- Closes the rear of a small air cylinder and carries the bumper that ends the piston's return stroke.
- Datum: the plane where the 32 mm bore ends. Behind it a cone, 30° to the axis, opens to a 33 mm seat.
- A 33 x 1.2 circlip holds the cover; the clip's front face is 2.2 mm behind the datum. Its groove, 34.7 mm across, must not cut the seal on the way in.
- Seal: O-ring 29 x 1.5.
- Bumper: urethane, 18 x 9.5 x 2.5 mm, its face 4.9 mm ahead of the datum. It must stay put without glue.
- An air hole in the bore's wall ends 4.35 mm ahead of the datum and must stay open.
- Load: 563 N at 7 bar, plus the piston's landing.
- Comes out for seal changes; damp air; 1,500 a year.

To spare the seal, the cover seals in the bore and not in the wider seat. On its 29.6 mm groove floor the O-ring stands 32.6 mm across, so it passes the 33 mm seat and the circlip's groove untouched. In the bore it is squeezed by 20%.

All of it is round, so it is turned from 6061-T6 bar and anodised against damp air.

The nose is 31.94 mm across and reaches 4.1 mm ahead of the datum, 0.25 mm short of the air hole. Behind it a cone widens to a 32.94 mm flange and stops the cover in the body's cone, with 0.2 mm of end play before the circlip. The whole cover is 6.3 mm thick.

The bumper sits in an 18 mm recess, 1.7 mm deep, and stands 0.8 mm proud. A lip of 17.2 mm at the recess's mouth bites into its side and keeps it. Behind the recess 4.6 mm of metal takes the pressure.

The model, in build123d:

```python
"""Rear cover. Its inner face is at z = 0; the cone behind its nose stops it in the body's."""

from math import radians, tan
from build123d import *

BORE = 32
SEAT_Y = 94
LEAD_IN = 30
CLIP_GROOVE_W = 1.3
CLIP_Y = 96.1
SMALL_EDGE = 0.2
BUMPER_D = 18
BUMPER_T = 2.5
BUMPER_PROUD = 0.8
COVER_D = 32.94
COVER_T = 6.3
COVER_NOSE_D, COVER_END_PLAY = 31.94, 0.2  # the nose seals in the bore, so its O-ring passes the circlip groove untouched
COVER_GROOVE_D, COVER_GROOVE_W, COVER_GROOVE_AT = 29.6, 2, 1.2
COVER_LIP_D, COVER_LIP_L = 17.2, 0.8  # the lip bites into the bumper's side and keeps it
CLIP_T = 1.2
TURNED_EDGE = 0.3
COVER_Y = CLIP_Y + CLIP_GROOVE_W - CLIP_T - COVER_T  # the air holds cover and circlip against the groove's rear flank
COVER_NOSE_L, COVER_FLANGE_AT = (SEAT_Y + COVER_END_PLAY - COVER_Y + (d - BORE) / 2 / tan(radians(LEAD_IN)) for d in (COVER_NOSE_D, COVER_D))
COVER_RECESS_L = BUMPER_T - BUMPER_PROUD


def turned(profile):
    """A solid of revolution about Z, from its half section as (radius, z)."""
    with BuildPart() as solid:
        with BuildSketch(Plane.XZ):
            with BuildLine():
                Polyline(*profile, close=True)
            make_face()
        revolve(axis=Axis.Z)
    return solid.part


r, nose, groove = COVER_D / 2, COVER_NOSE_D / 2, COVER_GROOVE_D / 2
with BuildPart() as cover:
    add(turned([
        (0, 0), (nose - TURNED_EDGE, 0), (nose, TURNED_EDGE), (nose, COVER_GROOVE_AT), (groove, COVER_GROOVE_AT),
        (groove, COVER_GROOVE_AT + COVER_GROOVE_W), (nose, COVER_GROOVE_AT + COVER_GROOVE_W), (nose, COVER_NOSE_L),
        (r, COVER_FLANGE_AT), (r, COVER_T - SMALL_EDGE), (r - SMALL_EDGE, COVER_T), (0, COVER_T)]))
    Cylinder(COVER_LIP_D / 2, COVER_LIP_L, align=(Align.CENTER, Align.CENTER, Align.MIN), mode=Mode.SUBTRACT)
    with BuildSketch(Plane.XY.offset(COVER_LIP_L)):
        Circle(BUMPER_D / 2)
    extrude(amount=COVER_RECESS_L - COVER_LIP_L, mode=Mode.SUBTRACT)
    chamfer(cover.edges().filter_by(GeomType.CIRCLE).group_by(Axis.Z)[0].sort_by(SortBy.RADIUS)[0], TURNED_EDGE)

result = cover.part
```
